This plate separates a servo's motor from its gears and holds both. Datum: centre of its lower seam, z up; millimetres.

- Case: 40×20, R1.5. Body opening below: 37.8×17.8, 2 deep; under it a room 17.4 wide, from x −18.7 to the motor's ring at x 0.35. Cover seam: z 2.4; its walls stand 17.6 apart, with 1.2-wide keys, 1 proud, at x −3.
- On y 0: bearing 13×3.5 (x −10, underside z −3.6, 280 N); bush Ø7×1.6 (x 1.25, 220 N); pin Ø1.47, held z 3–6 (x 10.7, 65 N).
- Motor: x 10.1, face z −1.7, pilot Ø5×1.2, M1.6 holes 5.5 out at ±y, a plain Ø1.6 hole 5.5 out at +x, pinion Ø3.5 to z 1.9.
- Sensor: 11 square, 6 high, x −10, top z −5, pilot Ø4.5, shaft Ø3 up into the output gear, peg Ø1 at x −14, screws y ±6.1 in Ø3.7 notches in its sides.
- Wheels Ø15.3: x 1.25, z 0.25–1.05; x 10.7, z 1.5–2.7, hub Ø7.8 inside.
- Output wheel Ø17.5 above z 3.15; its tab: radius 7.75, 21° wide, z 0.3–3.15; stop it 98° either side of −x, 1.2 N m.
- M2 screws: ±17.5, ±7.5.

Grease, splashes. 50,000 yearly.

So many seats on one plate call for a moulding. PA6-GF30 is stiff enough for the bearing and resists grease.

The floor is 1.2 mm thick and hangs in the body's opening with 0.1 mm of play all round. Two tongues, 1.8 mm high, fit the cover's walls without play, and slots in them take the keys.

The bearing sits in a 16 mm cup. Its seat is 12.94 mm, so it grips the outer ring, and a relief keeps the floor off the inner one. The sensor hangs below on two bosses, which stop 0.15 mm short so that the screw heads clamp it.

The pin's axis is only 0.6 mm from the motor's. A 7.2 mm tower therefore bridges the pinion and holds the pin in its top 3 mm, with 0.8 mm of nylon left between. Its side is hollowed to let the first wheel drop past, and this opens the window where pinion and wheel mesh.

A peg enters the motor's third hole, so the motor fits one way only. Solid lugs stop the tab, and grooves in both seams take sealing rings.

The part in CadQuery (millimetres):

```python
"""Gear deck. Its floor hangs in the middle case's rebate."""

import cadquery as cq

CASE_L, CASE_W, CASE_R = 40, 20, 1.5
HEAD_PROUD = 0.8
BOTTOM_H = 4
SLEEVE_H = 20.8
DECK_H = 2.4
Z_BOTTOM = HEAD_PROUD
Z_SLEEVE = Z_BOTTOM + BOTTOM_H
Z_DECK = Z_SLEEVE + SLEEVE_H
DRAFT = 0.5
LEAD_IN = 0.3
SEAT_LEAD, SEAT_STRAIN = 0.15, 0.008  # the mouth of a pressed seat, and how far a bush or pin stretches the nylon
ROOM_R, ROOT_R = 0.45, 0.35  # inside corners of the mouldings
WALL, DECK_WALL, PEG_PLAY, PILOT_PLAY = 1.2, 2, 0.1, 0.05
PEG_R = 1.9
POST_R = 1.8
SKIRT_R = 1.2
TONGUE_X, TONGUE_L, TONGUE_H = -5.8, 20.8, 1.8  # two tongues of the deck fit between the cover's walls without play
KEY_X = -3
KEY_W = 1.2
GROOVE_W = 0.8
GROOVE_H = 0.43
SEAL_R = 1.2
SCREW_X = 17.5
SCREW_Y = 7.5
SCREW_CLEAR_D = 2.2
SCREWS = [(sx * SCREW_X, sy * SCREW_Y) for sx in (-1, 1) for sy in (-1, 1)]
# each gear: module, teeth, shift
MOTOR_PINION, FIRST_WHEEL = (0.3, 9, 0.5), (0.3, 50, -0.5)
FIRST_PINION, SECOND_WHEEL = (0.3, 13, 0.5), (0.3, 50, -0.5)
SECOND_PINION, THIRD_WHEEL = (0.4, 10, 0.5), (0.4, 37, -0.375)  # roots at 630 MPa at stall
THIRD_PINION, OUTPUT_WHEEL = (0.5, 11, 0.5), (0.5, 34, -0.5)  # 388 N and roots at 660 MPa at stall
MESHES = [(MOTOR_PINION, FIRST_WHEEL), (FIRST_PINION, SECOND_WHEEL), (SECOND_PINION, THIRD_WHEEL), (THIRD_PINION, OUTPUT_WHEEL)]
FIRST_FACE = 0.8
SECOND_FACE = 1.2
TIP_CUT = 0.2
CENTRES = [pinion[0] * ((pinion[1] + wheel[1]) / 2 + pinion[2] + wheel[2]) for pinion, wheel in MESHES]
X_OUTPUT = -10
X_MIDDLE = X_OUTPUT + CENTRES[3]
X_MOTOR, X_REAR = X_MIDDLE + CENTRES[0], X_MIDDLE + CENTRES[1]
END_PLAY, WHEEL_GAP, TIP_GAP = 0.2, 0.45, 0.2  # the gears are drawn resting; risen by their end play, two wheels stay 0.25 apart
REAR_BORE = 1.5
PIN_PLAY = 0.03
REAR_PIN_D = REAR_BORE - PIN_PLAY
DECK_BUSH_D = 7
COLLAR_H = 0.25
HAT_DEPTH = 4.5
REAR_SEAT_H = 3
Z_FIRST = Z_DECK + COLLAR_H
Z_SECOND = Z_FIRST + FIRST_FACE + WHEEL_GAP
Z_THIRD = Z_SECOND + SECOND_FACE + WHEEL_GAP
Z_TOWER = Z_SECOND + HAT_DEPTH
Z_OUTPUT = Z_THIRD
BEARING_OD = 13
BEARING_W = 3.5
BEARING_GRIP, BEARING_SINK, RELIEF_D, RELIEF_H, BEARING_BOSS_D = 0.06, 0.1, 11.4, 0.2, 16
TAB_ANGLE, STOP_ANGLE, TAB_GAP = 720 / OUTPUT_WHEEL[1], 98, 0.3  # a tab two teeth wide on each face meets lugs in cover and deck: 63 MPa at stall
LUG_R = 6.7
LUG_T = 2.6
Z_LOWER_BEARING = Z_DECK - BEARING_SINK - BEARING_W
Z_MOTOR = 23.9
MOTOR_SHAFT_L = 3.6
MOTOR_PILOT_D = 5
MOTOR_PILOT_H = 1.2
MOTOR_HOLES_R = 5.5
MOTOR_SCREW_D = 1.6
MOTOR_PEG_D, MOTOR_PEG_H = 1.4, 1  # it enters the third hole in the motor's face, and so sets the polarity
MOTOR_HEAD_D = 3.2
MOTOR_HEAD_SINK = 0.4
TOWER_D, PINION_ROOM_D = 7.2, 4.1
POT_H = 6
POT_PILOT_D = 4.5
POT_PEG_X, POT_PEG_D = -4, 1  # the peg and the shaft's single flat set the sensor's zero
POT_SCREW_Y = 6.1
POT_SCREW_L = 4
POT_BOSS_D = 3.5
POT_PILOT_HOLE = 1.4
POT_CLAMP = 0.15  # the bosses stop short, so that the screw heads press on the potentiometer
Z_POT = Z_LOWER_BEARING - RELIEF_H - WALL
POT_SCREWS = [(X_OUTPUT, side * POT_SCREW_Y) for side in (-1, 1)]
MOTOR_SCREWS = [(X_MOTOR, side * MOTOR_HOLES_R) for side in (-1, 1)]


def level(z, x=0):
    return cq.Workplane("XY", origin=(x, 0, z))


def underside(z):
    return cq.Workplane(cq.Plane(origin=(0, 0, z), xDir=(1, 0, 0), normal=(0, 0, -1)))


def case_outline(inset=0, radius=CASE_R):
    return cq.Sketch().rect(CASE_L - 2 * inset, CASE_W - 2 * inset).vertices().fillet(radius).reset()


def room_outline(inset, post_r):
    """The inside of a moulding, less a screw post in each corner."""
    return (
        cq.Sketch()
        .rect(CASE_L - 2 * inset, CASE_W - 2 * inset)
        .rarray(2 * (SCREW_X + post_r), 2 * (SCREW_Y + post_r), 2, 2)
        .rect(4 * post_r, 4 * post_r, mode="s")
        .reset()
        .vertices("not (>X or <X or >Y or <Y)")
        .fillet(post_r)
        .reset()
        .vertices(">X or <X or >Y or <Y")
        .fillet(ROOM_R)
        .reset()
    )


def groove(z):
    outer = level(z).placeSketch(case_outline(WALL - GROOVE_W, SEAL_R + GROOVE_W / 2)).extrude(GROOVE_H)
    inner = level(z).placeSketch(case_outline(WALL, SEAL_R - GROOVE_W / 2)).extrude(GROOVE_H)
    return outer.cut(inner)


def pocket(d, depth, lead=LEAD_IN):
    """A flat-bottomed hole with a lead-in, sunk from z = 0."""
    return (
        cq.Workplane("XZ")
        .polyline([(0, 0), (d / 2 + lead, 0), (d / 2, -LEAD_IN), (d / 2, -depth), (0, -depth)])
        .close()
        .revolve(360, (0, 0, 0), (0, 1, 0))
    )


def pocket_below(d, depth, x, y, z):
    """The same hole, sunk upwards from an underside."""
    return pocket(d, depth).rotate((0, 0, 0), (1, 0, 0), 180).translate((x, y, z))


def seat_d(d):
    return round(d * (1 - SEAT_STRAIN), 2)


def seat(d, depth):
    """The pocket that grips a bush or a pin of this diameter."""
    return pocket(seat_d(d), depth, lead=SEAT_LEAD)


def bearing_seat(depth):
    """Its shoulder touches the outer ring only."""
    relief = level(-depth).circle(RELIEF_D / 2).extrude(-RELIEF_H)
    return pocket(BEARING_OD - BEARING_GRIP, depth, lead=SEAT_LEAD).union(relief)


def tip_radius(gear):
    module, teeth, shift = gear
    return module * (teeth / 2 + shift + 1 - TIP_CUT * (shift > 0))


def lugs(width, height):
    """The two lugs that a stop tab meets, about the output axis and out to this width. The bearing passes between them."""
    return (
        cq.Workplane("XY")
        .box(CASE_W, LUG_T, height, centered=False)
        .translate((0, -LUG_T, 0))
        .rotate((0, 0, 0), (0, 0, 1), 180 - STOP_ANGLE - TAB_ANGLE / 2)
        .cut(level(0).circle(LUG_R).extrude(height))
        .intersect(level(0).rect(CASE_W, width).extrude(height))
        .mirror("XZ", union=True)
    )


def motor_way():
    """The bore under the deck's tower, for the motor's pilot and pinion."""
    face, r = Z_MOTOR - Z_DECK, (MOTOR_PILOT_D + PILOT_PLAY) / 2
    ceiling = face + MOTOR_SHAFT_L + LEAD_IN
    return (
        cq.Workplane("XZ", origin=(X_MOTOR, 0, 0))
        .polyline([(0, face), (r + LEAD_IN, face), (r, face + LEAD_IN), (r, face + MOTOR_PILOT_H), (PINION_ROOM_D / 2, ceiling), (0, ceiling)])
        .close()
        .revolve(360, (0, 0, 0), (0, 1, 0))
    )


motor_z, pot_z, tower_top, second_z = (z - Z_DECK for z in (Z_MOTOR, Z_POT, Z_TOWER, Z_SECOND))

tongue_y = (CASE_W - 2 * WALL - DECK_WALL) / 2
tongues = (
    level(DECK_H)
    .pushPoints([(TONGUE_X + TONGUE_L / 2, side * tongue_y) for side in (-1, 1)])
    .rect(TONGUE_L, DECK_WALL)
    .extrude(TONGUE_H)
    .cut(level(DECK_H, KEY_X).rect(KEY_W, CASE_W).extrude(TONGUE_H))
    .faces(">Z")
    .edges()
    .chamfer(LEAD_IN)
)

skirt = level(0).placeSketch(room_outline(WALL, SKIRT_R)).extrude(-WALL).faces("<Z").edges().chamfer(LEAD_IN)

# the hollow of the moulding, from its mouth down to its rounded floor
room = (
    underside(DECK_H + TONGUE_H)
    .placeSketch(room_outline(DECK_WALL, POST_R))
    .extrude(DECK_H + TONGUE_H, taper=DRAFT)
    .faces("<Z")
    .edges()
    .fillet(ROOT_R)
)

deck = (
    level(0)
    .placeSketch(case_outline())
    .extrude(DECK_H)
    .union(skirt)
    .union(tongues)
    .cut(room)
    .cut(level(second_z + END_PLAY - WHEEL_GAP, X_REAR).circle(tip_radius(SECOND_WHEEL) + TIP_GAP).extrude(DECK_H))
    .cut(groove(0))
    .cut(groove(DECK_H - GROOVE_H))
)

# stop lugs
deck = deck.union(lugs(CASE_W - WALL - DECK_WALL, Z_OUTPUT - TAB_GAP - Z_DECK).translate((X_OUTPUT, 0, 0)))

# tower for the rear pin, over the motor pinion; the first gear drops straight past its hollow side
tower = (
    level(0, X_REAR)
    .circle(TOWER_D / 2)
    .extrude(tower_top, taper=DRAFT)
    .cut(level(0, X_MIDDLE).circle(tip_radius(FIRST_WHEEL) + TIP_GAP).extrude(tower_top, taper=-DRAFT))
)
deck = deck.union(tower)

# underneath: the bush's boss, the motor's seat and peg, the bearing's cup, the potentiometer's bosses
deck = (
    deck.union(level(0, X_MIDDLE).circle(DECK_BUSH_D / 2 + WALL).extrude(motor_z))
    .union(level(0, X_MOTOR).circle(TOWER_D / 2).extrude(motor_z))
    .union(level(0, X_MOTOR).slot2D(2 * MOTOR_HOLES_R + 2 * PEG_R, 2 * PEG_R, 90).extrude(motor_z))
    .union(level(0, X_MOTOR + MOTOR_HOLES_R / 2).slot2D(MOTOR_HOLES_R + 2 * WALL, 2 * WALL).extrude(motor_z))
    .union(
        level(motor_z - MOTOR_PEG_H, X_MOTOR + MOTOR_HOLES_R)
        .circle(MOTOR_PEG_D / 2)
        .extrude(MOTOR_PEG_H + WALL)
        .faces("<Z")
        .edges()
        .chamfer(LEAD_IN)
    )
    .union(underside(0).pushPoints([(X_OUTPUT, 0)]).circle(BEARING_BOSS_D / 2).extrude(-pot_z, taper=DRAFT))
    .union(underside(pot_z).pushPoints(POT_SCREWS).circle(POT_BOSS_D / 2).extrude(POT_H - POT_CLAMP, taper=DRAFT))
)

# sunk into the deck's floor from above: the seats of the lower bearing, the bush and the motor screws
deck = (
    deck.cut(bearing_seat(Z_DECK - Z_LOWER_BEARING).translate((X_OUTPUT, 0, 0)))
    .cut(seat(DECK_BUSH_D, Z_DECK - Z_MOTOR).translate((X_MIDDLE, 0, 0)))
    .cut(level(0).pushPoints(MOTOR_SCREWS).circle((MOTOR_HEAD_D + LEAD_IN) / 2).extrude(-MOTOR_HEAD_SINK))
    .cut(level(0).pushPoints(MOTOR_SCREWS).circle(MOTOR_SCREW_D / 2 + PEG_PLAY).extrude(motor_z))
    .cut(motor_way())
    .cut(seat(REAR_PIN_D, REAR_SEAT_H).translate((X_REAR, 0, tower_top)))
)

for x, d in ((X_OUTPUT, POT_PILOT_D + PEG_PLAY), (X_OUTPUT + POT_PEG_X, POT_PEG_D + PEG_PLAY)):
    deck = deck.cut(pocket_below(d, WALL, x, 0, pot_z))
for x, y in POT_SCREWS:
    deck = deck.cut(pocket_below(POT_PILOT_HOLE, POT_SCREW_L + 1, x, y, pot_z - POT_H + POT_CLAMP))

deck = deck.cut(level(0).pushPoints(SCREWS).circle(SCREW_CLEAR_D / 2).extrude(CASE_W, both=True))

result = deck
```
